A dry storage cabinet, built 400 times a year, needs a top that keeps nitrogen in at about 12 Pa and also forms the header above its upper doors. With the top face, the frame's front plane and the centreline as datums, the side walls lie at ±598.8 mm, the back wall at 647.6 mm and the jamb edges at ±553.6 mm; uprights on the walls end 46 mm down. The header closes the front down to the door opening at 80 mm, with a flat band from 63 to 77 mm for the gaskets, holds a fascia by an M5 screw at the centre and two M12 cable glands 495 and 530 mm to the right, all 28 mm down, and gives a 44 mm wide post cleat a seat underneath, from 1.2 to 20 mm back; everything is wiped with isopropanol.

Gas pressure lifts the roof with only 12 Pa x 1.198 x 0.648 m = 9 N, so tightness matters more than strength. I fold roof and header from one laser-cut sheet of 1.2 mm stainless 304, which leaves no seam along the top edge of the front and no paint for isopropanol to attack.

The header's lower edge turns 20 mm inward. This return is the seat for the post cleat, and it stiffens the long edge on which the gaskets press. With an inside radius of 1.2 mm the face stays flat down to 77.6 mm, just past the gasket's band.

Rims on the other three sides are 45 mm high and so end 1 mm above the uprights. Nine 6 mm holes in them allow plug welds to the walls. These only hold the roof: to keep the nitrogen in, I also weld its outline to walls and jambs without a break and fill the open corners. The seams are dressed flush, as the gaskets cross those at ±553.6 mm. In the header, one 5.5 mm hole takes the fascia screw and two of 12.2 mm the glands.

The part in CadQuery (millimetres):

```python
"""Roof, built upside down: from the brief's datums, x runs to the left, y to the back and z down."""

import cadquery as cq

WALL = 1.2
WIDTH = 1200
DEPTH = 650
TOP = 1831
JAMB = 50
RETURN = 20
DECK_RIM = 45
CORNER_R = 3.6
FLOOR, OPENING, TIER = 187, 464, 550
FASCIA_H = 56
INSIDE_X, INSIDE_Y = WIDTH / 2 - WALL, DEPTH - 2 * WALL
TIERS = [FLOOR + OPENING / 2 + k * TIER for k in range(3)]
HEAD = TIERS[2] + OPENING / 2
GLAND_HOLE = 12.2
FASCIA_POSTS = (-575, 0, 575)
HEADER_GLANDS = (495, 530)
UP = (True, True, False)


def block(length, depth, height, y, z=0):
    """A block centred on x that starts at the given y and z."""
    return cq.Workplane("XY", origin=(0, y, z)).box(length, depth, height, centered=(True, False, False))


def folded(outer, inner, bends):
    """A bent strip: the outer block less the room inside its bends. Inside radii are WALL."""
    return outer.edges(bends).fillet(2 * WALL).cut(inner.edges(bends).fillet(WALL))


def holes(d, places, y, z, depth=12):
    """Pins along y, centred on the given y, at each x."""
    return (
        cq.Workplane("XZ", origin=(0, y, z))
        .pushPoints([(x, 0) for x in places])
        .circle(d / 2)
        .extrude(depth / 2, both=True)
    )


def deck(front_h):
    """The roof, face down, with rims on three sides and a front flange of the given height between the jambs."""
    side_l = INSIDE_Y - 2 * CORNER_R
    sides = folded(
        block(2 * INSIDE_X, side_l, DECK_RIM, CORNER_R),
        block(2 * (INSIDE_X - WALL), side_l, DECK_RIM - WALL, CORNER_R, WALL),
        "|Y and <Z",
    )
    back_l = 2 * INSIDE_X - 5 * WALL
    back = folded(
        block(back_l, INSIDE_Y - RETURN, DECK_RIM, RETURN),
        block(back_l, INSIDE_Y - RETURN - WALL, DECK_RIM - WALL, RETURN, WALL),
        "|X and >Y and <Z",
    )
    front_l = WIDTH - 2 * (JAMB - CORNER_R)
    front = folded(
        block(front_l, RETURN, front_h, 0),
        block(front_l, RETURN - WALL, front_h - 2 * WALL, WALL, WALL),
        "|X and <Y",
    )
    ears = (  # ears that reach the jambs
        cq.Workplane("XY", origin=(0, 3 * WALL, 0))
        .rarray(WIDTH - JAMB, 1, 2, 1)
        .box(JAMB - 7 * WALL, 4 * WALL, WALL, centered=UP)
    )
    return sides.union(back).union(front).union(ears)


side_holes = (  # plug welds
    cq.Workplane("YZ", origin=(0, 0, DECK_RIM / 2))
    .pushPoints([(DEPTH * k / 4, 0) for k in (1, 2, 3)])
    .circle(6 / 2)
    .extrude(WIDTH / 2, both=True)
)

result = (
    deck(TOP - HEAD)
    .cut(side_holes)
    .cut(holes(6, [WIDTH * k / 3 for k in (-1, 0, 1)], INSIDE_Y, DECK_RIM / 2))
    .cut(holes(5.5, [-FASCIA_POSTS[1]], 0, FASCIA_H / 2))
    .cut(holes(GLAND_HOLE, [-x for x in HEADER_GLANDS], 0, FASCIA_H / 2))
)
```
